- Closes the motor end of a linear slide and holds the customer's servo in line with the ball screw.
- All positions are from the screw axis, which lies 40.5 mm above the base's underside.
- Motor: 60 mm square flange, 50 mm pilot, four M4 screws at 45° on a 70 mm circle, shaft 30 mm long.
- Coupling on that shaft: 35 mm diameter, starting 18 mm behind the motor's face.
- Base end face: 120 mm wide, walls up to 58.5 above the underside, lower edges bevelled 2 wide and 5 high. Two 4 mm dowels stand 5 mm out of it, 37 to each side and 13.5 below the axis. It has four M4 threads, 12 deep: two 54 to each side and 18 below the axis, two 38.5 to each side and 28.5 below.
- Cover behind the plate: 96 wide, edges 73 and crown 79 above the underside.
- Load: 3.8 N m peak motor torque, plus the motor's weight.
- 600 a year, for dry indoor machines.

Alignment between motor and screw decides this part. The 50 H7 pilot and the two dowel sockets are therefore cut in one set-up, in a plate milled from 6061-T6 and anodised black.

- The plate is 12 mm thick. That gives the M4 motor screws three diameters of thread and leaves 6 mm before the coupling begins.
- The pilot runs right through, so the motor's shaft passes and the bore can be cut from the dowels' side.
- The sockets are 4.03 mm, a slip fit on the base's dowels, and 6 mm deep for pins that stand out 5.
- Four M4 screws hold the plate to the base. They sit outside the 60 mm motor flange, with their heads sunk 6.5 mm.
- The outline follows the base's walls and the cover's crown, so it closes the end and projects by 0.5 mm at most, where the cover steps down beside its raised middle panel.

The part in build123d (millimetres):

```python
"""Motor plate.

x runs from the motor's face toward the base. Heights (z) are measured from the base's underside, so the screw axis lies at z = 40.5."""

import math
from build123d import *

CLEAR = {3: 3.4, 4: 4.5, 5: 5.5, 6: 6.6}
COUNTERBORE = {3: 6, 4: 8, 5: 9.5, 6: 11}
DRILL_PAST = 2
REAM_STOCK = 0.2
DRILL_POINT = 0.3  # height of a 118 degree point, in diameters
LEAD_IN = 0.5  # chamfer at bores
MOUTH = 0.3  # chamfer at small holes
DOWEL_L = 12
DOWEL_IN = 7
DOWEL_SLIP = 4.03  # hole in the part that is set on a dowel
DOWEL_SOCKET = DOWEL_L - DOWEL_IN + 1
WIDTH = 120
MOTOR_PLATE_T = 12
AXIS_Z = 40.5
WALL_Z = 58.5
HEEL_W, HEEL_H = 2, 5  # steep chamfer along the lower edges
PLATE_SCREWS = [(s * y, z) for y, z in ((54, 22.5), (38.5, 12)) for s in (-1, 1)]  # M4
PLATE_DOWELS = [(-37, 27), (37, 27)]  # they hold the motor's pilot on the screw's axis
COVER_W = 96
CROWN_Z, EAVE_Z = 79, 73
PLATE_CORNER, NOTCH_R = 1.5, 3
PLATE_SINK = 6.5
PILOT_D, MOTOR_PCD = 50, 70  # flange of a 60 mm servo motor: pilot H7, four M4
MOTOR_SCREWS = [(MOTOR_PCD / 2 * math.cos(a), AXIS_Z + MOTOR_PCD / 2 * math.sin(a)) for a in map(math.radians, (45, 135, 225, 315))]
DOWN = (Align.CENTER, Align.CENTER, Align.MAX)


def front(x, points):
    """Places (y, z) on a face that looks toward the motor."""
    return Locations(*[Location((x, y, z), (0, -90, 0)) for y, z in points])


def back(x, points):
    """Places (y, z) on a face that looks away from the motor."""
    return Locations(*[Location((x, y, z), (0, 90, 0)) for y, z in points])


def hole(d, depth, mouth=0):
    Cylinder(d / 2, depth, align=DOWN, mode=Mode.SUBTRACT)
    if mouth:
        lead_in(d, mouth)


def lead_in(d, size=LEAD_IN):
    Cone(d / 2, d / 2 + size, size, align=DOWN, mode=Mode.SUBTRACT)


def drilled(d, depth):
    hole(d, depth)
    with Locations((0, 0, -depth)):
        Cone(0, d / 2, DRILL_POINT * d, align=DOWN, mode=Mode.SUBTRACT)


def reamed(d, depth, past=DRILL_PAST):
    hole(d, depth, MOUTH)
    drilled(round(d) - REAM_STOCK, depth + past)


def counterbored(size, sink, depth, mouth=0):
    hole(COUNTERBORE[size], sink, mouth)
    hole(CLEAR[size], depth)


def corners(sketch, points):
    return [v for v in sketch.vertices() if any(math.dist((abs(v.X), v.Y), p) < 1e-3 for p in points)]


def plate_outline():
    """The plate follows the base's walls and the cover's crown."""
    side, eave = WIDTH / 2, COVER_W / 2
    half = [(side - HEEL_W, 0), (side, HEEL_H), (side, WALL_Z - PLATE_CORNER), (side - PLATE_CORNER, WALL_Z), (eave, WALL_Z), (eave, EAVE_Z)]
    with BuildSketch() as outline:
        with BuildLine():
            Polyline(*[(-y, z) for y, z in reversed(half)], *half)
            ThreePointArc((eave, EAVE_Z), (0, CROWN_Z), (-eave, EAVE_Z))
        make_face()
        fillet(corners(outline, [(eave, WALL_Z)]), NOTCH_R)
    return outline.sketch


with BuildPart() as plate:
    extrude(Plane.YZ * plate_outline(), amount=MOTOR_PLATE_T, dir=(1, 0, 0))
    with front(0, [(0, AXIS_Z)]):
        hole(PILOT_D, MOTOR_PLATE_T, LEAD_IN)
    with front(0, MOTOR_SCREWS):
        hole(4, MOTOR_PLATE_T)
    with front(0, PLATE_SCREWS):
        counterbored(4, PLATE_SINK, MOTOR_PLATE_T)
    with back(MOTOR_PLATE_T, PLATE_DOWELS):
        reamed(DOWEL_SLIP, DOWEL_SOCKET)

result = plate.part
```
